A servo motor hangs on its machine by this part, which also carries the front bearing. All stations count rearward from the mounting face. The machine has a 100 mm square pad, a bore for a 95 j6 spigot 3 mm high, and M8 screws on a 115 circle. At 10 mm lies the motor body, with a 91 mm register 7.5 deep for an 88 x 1.5 O-ring, M4 threads at x ±28.5, y ±43, and a 3 mm dowel at (−44, −25.5) standing out 4 mm. A 47 x 14 bearing sits from 9 to 23 mm. A steel plate with its face at 25 mm, and a 46.96 mm pilot that reaches forward to the bearing's outer ring at 23 mm, clamps it through six M3 threads on a 61 circle, one at the top, and a dowel at (−30.5, 0) reaches forward to 20 mm. A 35 x 7 shaft seal lies flush in front. Loads are 735 N radial, 200 N axial and 16 Nm, in oil and splash water; 5,000 a year.

Bearing boss, rim and ribs suit a casting, so I use A356 from a gravity die. The middle is cast solid to carry the riser, which is sawn off before turning.

- The bearing bore and the pilot are both open to the rear, so they can be turned in one clamping and stay concentric.
- The boss ends at 24.8 mm, 0.2 short of the plate. The screws therefore press on the bearing's ring, and the boss can't take that load as it warms and grows.
- A 5.5 mm web joins boss and rim. Six 4 mm ribs run out from the M3 screws, where the clamping force enters.
- The M3 holes lead from the wet front into the motor, so the screws go in with threadlocker, which also seals under their heads.
- M4 heads sink 4.3 mm into the mounting face. At 51.6 mm from the axis their 7.5 mm counterbores just clear the spigot.
- The pilot's 88.6 mm groove leaves 1.2 mm for the 1.5 mm cord, a squeeze of 20%.

The part in CadQuery (millimetres):

```python
"""Front flange."""

import math
import cadquery as cq

FLANGE, FLANGE_CORNER_D, FLANGE_T, FLANGE_EDGE = 100, 132, 10, 0.7
SPIGOT_D, SPIGOT_H = 95, 3  # IEC 60072 FF115, j6
RECESS_D, RECESS_FLOOR_D = 80, 78
MOUNT_PCD, MOUNT_D, MOUNT_MOUTH_D = 115, 9, 9.6  # IEC 60072 FF115, for M8
TIE_X, TIE_Y = 28.5, 43
RETAINER_PCD, RETAINERS, RETAINER_SINK = 61, 6, 3.8
SEAL_D, SEAL_W = 35, 7
SEAL_WEB_D, SEAL_WEB_T = 31, 1.2
FRONT_BEARING = (20, 47, 14, 28.6)  # 6204: bore, outside, width, inner ring
FRONT_BEARING_AT, FRONT_LAND_D = 9, 41
FLANGE_WEB_T, FLANGE_BOSS_D, FLANGE_LOBE_D, FLANGE_RIB_H = 5.5, 55, 9, 15
REGISTER_D, PILOT_PLAY, PILOT_L, PILOT_BORE_D = 91, 0.04, 7, 84
PILOT_D = REGISTER_D - PILOT_PLAY
GROOVE_D = 88.6
GROOVE_W = 2
GROOVE_FROM = 2.5
DOWEL_XY = (44, -25.5)
DOWEL_SLIP_D = 3.1
DOWEL_SLIP_L = 5.5
FRONT_DOWEL_XY = (-DOWEL_XY[0], DOWEL_XY[1])
LEAD = 0.5  # lead-in chamfer
STOCK, SPIGOT_STOCK, RIB_T, CAST_R = 1.3, 0.9, 3, 1.5  # machining stock, ribs and inside corners of the die castings
DRAFT_OUT, DRAFT_IN = 1.5, 3
M3_CLEAR = 3.4
M3_CBORE = 6.2
M4_CLEAR = 4.5
M4_CBORE = 7.5
M4_SINK = 4.3
PLATE_PILOT_L = 2
PLATE_GAP = 0.2  # to the flange's boss: the six screws clamp the bearing's outer ring with 9 kN, hot or cold
PLATE_DOWEL_XY = (-RETAINER_PCD / 2, 0)
PLATE_AT = FRONT_BEARING_AT + FRONT_BEARING[2] + PLATE_PILOT_L
BOSS_AT = PLATE_AT - PLATE_GAP
TIES = [(sx * TIE_X, sy * TIE_Y) for sx, sy in ((1, 1), (-1, 1), (-1, -1), (1, -1))]


def polar(r, angle):
    return r * math.cos(math.radians(angle)), r * math.sin(math.radians(angle))


def circle_of(d, count, start):
    return [polar(d / 2, start + 360 * k / count) for k in range(count)]


def slope(height, angle):
    return height * math.tan(math.radians(angle))


MOUNTS = circle_of(MOUNT_PCD, 4, 45)
RETAINER_SCREWS = circle_of(RETAINER_PCD, RETAINERS, 90)


def turned(points):
    """A closed outline of (radius, z) points, turned about Z."""
    return cq.Workplane("XZ").polyline(points).close().revolve(360, (0, 0, 0), (0, 1, 0))


def block(width, corner_d, height, draft):
    """The motor's outline, a square with its corners cut on a circle, drafted from z = 0 up."""
    r = corner_d / 2 - slope(height, draft)
    return (
        cq.Workplane("XY")
        .rect(width, width)
        .extrude(height, taper=draft)
        .intersect(turned([(0, 0), (corner_d / 2, 0), (r, height), (0, height)]))
    )


def boss(d, height):
    """A drafted boss on z = 0, d across at its top."""
    return cq.Solid.makeCone(d / 2 + slope(height, DRAFT_IN), d / 2, height)


def pocket_corner(edge):
    """The inside corners of the ribbed pocket around the bearing boss."""
    c = edge.Center()
    in_pocket = 26 < math.hypot(c.x, c.y) < 42 and FLANGE_WEB_T - 0.1 < c.z < 20
    return in_pocket and (edge.geomType() != "LINE" or c.z < FLANGE_WEB_T + 0.1)


def pilot(face):
    """A pilot with its O-ring groove, from the joint face to its end."""
    r, root = PILOT_D / 2, GROOVE_D / 2
    steps = [(r, 0), (r, GROOVE_FROM), (root, GROOVE_FROM), (root, GROOVE_FROM + GROOVE_W), (r, GROOVE_FROM + GROOVE_W), (r, PILOT_L - 2 * LEAD), (r - LEAD, PILOT_L)]
    return [(x, face + z) for x, z in steps]


def blind_hole(drill_d, depth):
    """A drilled hole down from z = 0, with its point and its chamfer."""
    r = drill_d / 2
    return turned([(0, 0), (r + 0.3, 0), (r, -0.3), (r, -depth), (0, -depth - slope(r, 20))])


FLANGE_FRONT = [(SEAL_D / 2, SEAL_W), (SEAL_D / 2, LEAD), (SEAL_D / 2 + LEAD, 0), (RECESS_FLOOR_D / 2, 0), (RECESS_D / 2, -SPIGOT_H)]
FLANGE_SPIGOT = [(SPIGOT_D / 2 - LEAD, -SPIGOT_H), (SPIGOT_D / 2, LEAD - SPIGOT_H), (SPIGOT_D / 2, 0)]
FLANGE_CORNER = [(FLANGE_CORNER_D / 2 - FLANGE_EDGE, 0), (FLANGE_CORNER_D / 2 + 1, FLANGE_EDGE + 1)]
FLANGE_BORE = [(FRONT_BEARING[1] / 2 + LEAD, BOSS_AT), (FRONT_BEARING[1] / 2, BOSS_AT - LEAD), (FRONT_BEARING[1] / 2, FRONT_BEARING_AT),
               (FRONT_LAND_D / 2, FRONT_BEARING_AT), (FRONT_LAND_D / 2, SEAL_W + SEAL_WEB_T), (SEAL_WEB_D / 2, SEAL_W + SEAL_WEB_T), (SEAL_WEB_D / 2, SEAL_W)]


def flange_casting():
    """The die casting, with stock on its turned faces; it parts at the mounting face. Its middle is solid, and carries the riser."""
    s, top, seat = STOCK, BOSS_AT + STOCK, FRONT_BEARING[1] / 2 - STOCK
    rim, spigot, room = PILOT_D / 2 + s, SPIGOT_D / 2 + SPIGOT_STOCK, PILOT_BORE_D / 2 - 1
    outline = block(FLANGE, FLANGE_CORNER_D, FLANGE_T + 2 * s, DRAFT_OUT).translate((0, 0, -s))
    middle = cq.Workplane("XY", origin=(0, 0, -s)).circle(rim - 1).extrude(FLANGE_T + 2 * s)
    body = turned([(0, -s), (RECESS_FLOOR_D / 2 - s, -s), (RECESS_D / 2 - s, -SPIGOT_H - s), (spigot - 0.2, -SPIGOT_H - s), (spigot, -s),
                   (rim + 0.1, FLANGE_T + s), (rim - 0.1, FLANGE_T + PILOT_L + s), (room, FLANGE_T + PILOT_L + s),
                   (room - slope(FLANGE_T + PILOT_L - FLANGE_WEB_T, DRAFT_IN), FLANGE_WEB_T),
                   (FLANGE_BOSS_D / 2 + slope(top - FLANGE_WEB_T, DRAFT_IN), FLANGE_WEB_T), (FLANGE_BOSS_D / 2, top),
                   (seat + 0.2, top), (seat - 0.4, FRONT_BEARING_AT + s), (0, FRONT_BEARING_AT + s)])
    lobe = boss(FLANGE_LOBE_D, top - FLANGE_WEB_T)
    lobes = (
        cq.Workplane("XY", origin=(0, 0, FLANGE_WEB_T))
        .pushPoints([*RETAINER_SCREWS, PLATE_DOWEL_XY])
        .eachpoint(lambda loc: lobe.moved(loc), True)
    )
    ribs = (
        cq.Workplane("XY", origin=(0, 0, FLANGE_WEB_T))
        .polarArray((RETAINER_PCD + PILOT_BORE_D) / 4, 90, 360, RETAINERS)
        .rect((PILOT_BORE_D - RETAINER_PCD) / 2, RIB_T + 1)
        .extrude(FLANGE_RIB_H - FLANGE_WEB_T, taper=DRAFT_IN)
    )
    casting = outline.cut(middle).union(body).union(lobes).union(ribs)
    return casting.edges().filter(pocket_corner).fillet(CAST_R)


out, step = FLANGE_CORNER[-1][0], RETAINER_PCD / 2 + FLANGE_LOBE_D - 2
flange = flange_casting().intersect(
    turned([*FLANGE_FRONT, *FLANGE_SPIGOT, *FLANGE_CORNER, (out, FLANGE_T), *pilot(FLANGE_T), (step, FLANGE_T + PILOT_L), (step, BOSS_AT), *FLANGE_BORE])
)
flange = (
    flange.copyWorkplane(cq.Workplane(cq.Plane((0, 0, 0), (1, 0, 0), (0, 0, -1))))
    .pushPoints(MOUNTS)
    .cskHole(MOUNT_D, MOUNT_MOUTH_D, 90)
    .pushPoints(TIES)
    .cboreHole(M4_CLEAR, M4_CBORE, M4_SINK)
    .pushPoints(RETAINER_SCREWS)
    .cboreHole(M3_CLEAR, M3_CBORE, RETAINER_SINK)
)
dowel_hole = blind_hole(DOWEL_SLIP_D, DOWEL_SLIP_L)
flange = flange.cut(dowel_hole.translate((*FRONT_DOWEL_XY, FLANGE_T))).cut(dowel_hole.translate((*PLATE_DOWEL_XY, BOSS_AT)))

result = flange
```
